Each rotor's motor controller sits on the arm, under the rotor's downwash, and sheds about 60 W in hover. It needs a housing that cools it and keeps out spray and wash water once potted.

Datum: motor axis, on top of the flat plate that closes the housing; x outward along the arm.

- Four M4 screws come up through the plate at x = −167 and −119, y = ±34, and reach 6.7 mm above it.
- Transistors: top face, with the thermal pad on them, at z = 18.8, around x = −112.
- Two capacitors, 13 mm across and 32 long, lie crosswise at x = −160.5 and −146.5; their tops reach z = 27.3.
- A terminal neck, 28 mm wide and reaching from z = 2 to 9.5, leaves toward the motor at x = −85.
- 4,800 a year.

The housing is also the heat sink, so it must be metal and touch the transistors. Its flat roof has a 2.2 mm wall and its inside at z = 18.8, where they press on it through a thermal pad.

Ten fins stand across the roof, most of them 6 mm apart. They add more than 7,000 mm² to a roof of 5,700. Die-cast A380 forms these thin drafted fins in the same shot as the walls, which pays at 4,800 a year.

Only the capacitors need more height. A local hump rises to 30.5 mm over them, so the rest of the roof can stay low against the transistors.

Four side lugs, 7 mm high, take the M4 threads outside the potted space. One gap in the end wall clears the terminal neck by about 0.4 mm at its top and sides, little enough to seal with resin. Under the neck the gap stays open for 2 mm down to the plate. This must be filled with resin too, flush with the foot of the wall, behind a dam that holds it until it sets. The case is powder coated.

The model, in CadQuery:

```python
"""Controller case."""

import cadquery as cq

SADDLE_X = -143
ESC_FROM = -184
ESC_TO = -85
ESC_W = 58
ESC_H = 21
ESC_WALL = 2.2
ESC_SCREWS, ESC_LUG_H = [(SADDLE_X + x, y) for x in (-24, 24) for y in (-34, 34)], 7


def rectangle(length, width, radius):
    return cq.Sketch().rect(length, width).vertices().fillet(radius)


ESC_HUMP, ESC_FINS = (-171, -136), [(-180, 5), (-175.5, 6), *zip(range(-131, -88, 6), (10, 10, 10, 10, 10, 9, 8, 7))]   # fins: place and height
TERMINAL_H = 9.5
TERMINAL_NECK = 14


def controller_body(inset=0):
    body = (
        cq.Workplane("XY", origin=((ESC_FROM + ESC_TO) / 2, 0, 0))
        .placeSketch(rectangle(ESC_TO - ESC_FROM - 2 * inset, ESC_W - 2 * inset, 7 - inset))
        .extrude(ESC_H - inset, taper=2)
        .faces(">Z").edges().fillet(3.4 - inset)
    )
    hump = (
        cq.Workplane("XY", origin=(sum(ESC_HUMP) / 2, 0, ESC_H - 3))
        .placeSketch(rectangle(ESC_HUMP[1] - ESC_HUMP[0] - 2 * inset, 46 - 2 * inset, 6 - inset))
        .extrude(12.5 - inset, taper=6)
    )
    return body.union(hump).faces(">Z").edges().fillet(3.2 - inset)


def gateway(y, half, high, radius=1):
    """A drafted gap in the foot of a wall."""
    foot = (y - half - 0.3, -1)
    return (
        cq.Sketch()
        .polygon([foot, (y + half + 0.3, -1), (y + half, high), (y - half, high), foot])
        .vertices(">Y")
        .fillet(radius)
    )


case = controller_body()

# screw lugs, from inside the wall to 5 beyond the screws
lug_from, lug_to = ESC_W / 2 - 1.5, 34 + 5
lugs = (
    cq.Workplane("XY")
    .pushPoints([(x, (lug_from + lug_to) / 2 * (1 if y > 0 else -1)) for x, y in ESC_SCREWS])
    .placeSketch(rectangle(9, lug_to - lug_from, 1.5))
    .extrude(ESC_LUG_H, taper=3)
)
case = case.union(lugs)

for x, high in ESC_FINS:
    fin = cq.Workplane("XY", origin=(x, 0, ESC_H - 2)).rect(2.5, 44).extrude(high + 2, taper=2.5)
    case = case.union(fin)

case = case.cut(controller_body(ESC_WALL))

# terminal opening
case = case.cut(
    cq.Workplane("YZ", origin=(ESC_TO - 5, 0, 0))
    .placeSketch(gateway(0, TERMINAL_NECK + 0.4, TERMINAL_H + 0.4))
    .extrude(6)
)

# screw holes
case = case.cut(cq.Workplane("XY").pushPoints(ESC_SCREWS).circle(4 / 2).extrude(ESC_LUG_H))

result = case
```
